One frame serves both syringe drives of a blood analyzer: blood, and diluent with two lyses. We need 4,000 a year. In mm: x from the rail's seat, y from its centreline, z from the motor's face.

- NEMA 17 motor: axis x 27, boss 22, M3 on 31 square; 8 mm screw, 100 long.
- Rail: M3, z 12.5 to 72.5 by 20. Sensor: M3, y 20, z 54/72.
- Carrier: 40 long, travels 40; its nut, 10.2 across, stands 2 out of it towards the far end.
- Syringe block beyond the far end: M3 at x 41/53, y ±22.5.
- Plungers at x 47: 12 mm at y 0 and 6 mm at y ±15.5, or 3 mm at y 0.
- Wall behind: M3 at y ±22, z 16 and y -22, z 66; 6.5 holes behind rail and sensor screws.
- Two M3 posts, 80 long: x 61.5, y ±12.

Thrust reaches 60 N; a 15 µL blood dose is 2.1 mm of stroke.

Any bending between motor and syringe block goes straight into the dose, so stiffness along the screw decides the shape. It is a channel of 2 mm galvanised steel, turret-punched and bent.

Both ends reach x 66.5, past the plungers, where the two posts close the channel. Without the posts, 60 N at x 47 would bend an end by about 0.27 mm (60 x 47³ / (3 x 210,000 x 36)), a lot against a 2.1 mm stroke. The ends stand 80 mm apart, the carrier's length plus its travel, and so serve as hard stops.

Rail and sensor screws go into collars drawn 1.3 mm out of the back. These sit in the wall's 6.5 mm holes, so the frame lies flat.

The far end has a 14 mm hole and two of 8 mm, 1 mm clear round the diluent and lyse plungers, and a 12 mm hole for the screw and for the nut, which enters it at the end of travel. The blood drive uses only the middle plunger hole, so one punched pattern does for both.

The model, in OpenSCAD:

```openscad
// Syringe frame.

$fn = 96;
EPS = 0.1;

CLEAR_3 = 3.4;  // clearance hole for M3
TAP = 3;
COLLAR = 1.3;
PLATE = 2;
DRIVE_HALF = 27;
SCREW_X = 27;
MOTOR_HOLES = 31;
RAIL_PITCH = 20;
PLUNGER_X = 47;
PLUNGER_Y = 15.5;
SYRINGE_L = 82;
SYRINGE_RAIL = 75;
DILUENT_D = 12;
LYSE_D = 6;
LYSE_BORES = [[0, DILUENT_D], [-PLUNGER_Y, LYSE_D], [PLUNGER_Y, LYSE_D]];
TIE_X = 61.5;
LEG_END = TIE_X + 5;

// Screws in the legs, as [x, y]
MOTOR_SCREWS = [for (x = [-1, 1], y = [-1, 1]) [SCREW_X + x * MOTOR_HOLES / 2, y * MOTOR_HOLES / 2]];
BARREL_SCREWS = [for (x = [-6, 6], y = [-22.5, 22.5]) [PLUNGER_X + x, y]];
TIE_SCREWS = [for (y = [-12, 12]) [TIE_X, y]];

// Screws in the back, as [y, z]
DRIVE_SCREWS = [[-22, 16], [-22, 66], [22, 16]];
SENSOR_SCREWS = [for (z = [-9, 9]) [20, 63 + z]];
RAIL_COUNT = floor((SYRINGE_RAIL - 10) / RAIL_PITCH) + 1;
RAIL_SCREWS = [for (i = [0 : RAIL_COUNT - 1])
    [0, 5 + SYRINGE_RAIL / 2 + (i - (RAIL_COUNT - 1) / 2) * RAIL_PITCH]];
FRAME_TAPS = concat(RAIL_SCREWS, SENSOR_SCREWS);

// Holes through the leg whose lower face is at z
module leg_holes(points, d, z) {
    for (p = points)
        translate([p[0], p[1], z - EPS])
            cylinder(d = d, h = PLATE + 2 * EPS);
}

// Rods along x, from x0 to x1
module back_rods(points, d, x0, x1) {
    for (p = points)
        translate([x0, p[0], p[1]])
            rotate([0, 90, 0])
                cylinder(d = d, h = x1 - x0);
}

// Side view of the channel's outside or inside, with corners of radius r
module outline(r, end) {
    low = 2 * PLATE;
    high = SYRINGE_L - PLATE;
    hull() {
        for (z = [low, high])
            translate([PLATE, z])
                circle(r);
        translate([PLATE, low - r])
            square([end - PLATE, high - low + 2 * r]);
    }
}

// The channel of a screw drive: motor at one end, rail along its back.
module channel() {
    rotate([90, 0, 0])
        linear_extrude(2 * DRIVE_HALF, center = true)
            difference() {
                outline(2 * PLATE, LEG_END);
                outline(PLATE, LEG_END + 1);
            }
}

difference() {
    union() {
        channel();
        // collars for the rail's and the sensor's screws
        back_rods(FRAME_TAPS, TAP + PLATE, -PLATE - COLLAR, -PLATE / 2);
    }
    back_rods(FRAME_TAPS, TAP, -PLATE - COLLAR - EPS, EPS);
    back_rods(DRIVE_SCREWS, CLEAR_3, -PLATE - EPS, EPS);

    // motor end
    leg_holes([[SCREW_X, 0]], 22.2, 0);
    leg_holes(MOTOR_SCREWS, CLEAR_3, 0);

    // two posts close the channel against the thrust
    for (z = [0, SYRINGE_L])
        leg_holes(TIE_SCREWS, CLEAR_3, z);

    // barrel end
    leg_holes(BARREL_SCREWS, CLEAR_3, SYRINGE_L);
    leg_holes([[SCREW_X, 0]], 12, SYRINGE_L);
    for (b = LYSE_BORES)
        leg_holes([[PLUNGER_X, b[0]]], b[1] + 2, SYRINGE_L);
}
```
